We need the pin that holds a castor's swivel head together for life. It clamps two steel pressings, each 3 mm thick with a 12.2 mm hole, hard against each other on the swivel axis. The upper one is a dish with a flat floor 28 mm across, 8 mm below the trolley's mounting face, and nothing may reach that face. Under the lower pressing there is a flat about 23 mm across, with at least 16 mm free below it before the wheel.

When the wheel hits a sill, the lower pressing is pried away on one side and pulls the pin with about 5 kN. The joint must not work loose under years of shaking, and nobody will ever service it. Damp floors. Volume is 100,000 a year.

A joint that is never opened needs no thread, so this is a solid rivet. It is cold headed from C10C, which is soft enough to upset again at assembly, and zinc plated first.

The 12 mm shank goes into the 12.2 mm holes and swells to fill them as it is riveted. At 5 kN it carries 5,000 / 117 = 43 MPa, so strength does not set the size.

The head is 24 mm across, twice the shank, which heads easily from wire and sits inside the 28 mm floor. At 3.5 mm high it stays 4.5 mm below the mounting face. Its top has a shallow dimple, 1.5 mm deep.

The tail is upset to 18 mm across and 5 mm high, which takes about 11 mm of shank. It fits the flat under the lower pressing and leaves at least 11 mm to the wheel. Exposed corners are rounded to 1.5 mm.

CAD program (OpenSCAD, mm):

```openscad
/* Kingpin. As riveted, with the shank swollen to fill both holes; z = 0 is the underside of the head. */

$fn = 96;

PLATE_T = 3;
CUP_T = 3;
PIN_HEAD_D = 24;
PIN_HEAD_H = 3.5;
PIN_EDGE = 1.5;
DIMPLE_D = 19;
DIMPLE_FLOOR_D = 9;
DIMPLE_DEPTH = 1.5;
PIN_HOLE = 12.2;
PIN_TAIL_D = 18;
PIN_TAIL_H = 5;
PIN_GRIP = PLATE_T + CUP_T;
shank_d = PIN_HOLE;
tail_d = PIN_TAIL_D;
tail_h = PIN_TAIL_H;

floor = PIN_HEAD_H - DIMPLE_DEPTH;
end = -PIN_GRIP - tail_h;

function unit(v) = v / norm(v);

// arc of radius r that rounds the corner p between its neighbours a and b
function fillet(a, p, b, r) =
    let (
        u = unit(a - p),
        v = unit(b - p),
        half = acos(u * v) / 2,
        inward = unit(u + v),
        across = unit(u - v),
        centre = p + inward * r / sin(half),
        sweep = 90 - half,
        n = ceil(2 * sweep * $fn / 360)
    )
    [for (i = [0 : n])
        let (t = sweep * (1 - 2 * i / n))
        centre + r * (sin(t) * across - cos(t) * inward)];

module pin() {
    tail_edge = [tail_d / 2, end];
    head_edge = [PIN_HEAD_D / 2, PIN_HEAD_H];
    dimple_edge = [DIMPLE_D / 2, PIN_HEAD_H];
    floor_edge = [DIMPLE_FLOOR_D / 2, floor];

    // both rims of the head, the edge of the dimple floor and the end of the tail are rounded
    rotate_extrude()
        polygon(concat(
            [[0, end]],
            fillet([0, end], tail_edge, [tail_d / 2, end + tail_h], PIN_EDGE),
            [
                [tail_d / 2, end + tail_h], [shank_d / 2, end + tail_h],
                [shank_d / 2, 0], [PIN_HEAD_D / 2, 0],
            ],
            fillet([PIN_HEAD_D / 2, 0], head_edge, dimple_edge, PIN_EDGE),
            fillet(head_edge, dimple_edge, floor_edge, PIN_EDGE),
            fillet(dimple_edge, floor_edge, [0, floor], PIN_EDGE),
            [[0, floor]]
        ));
}

pin();
```
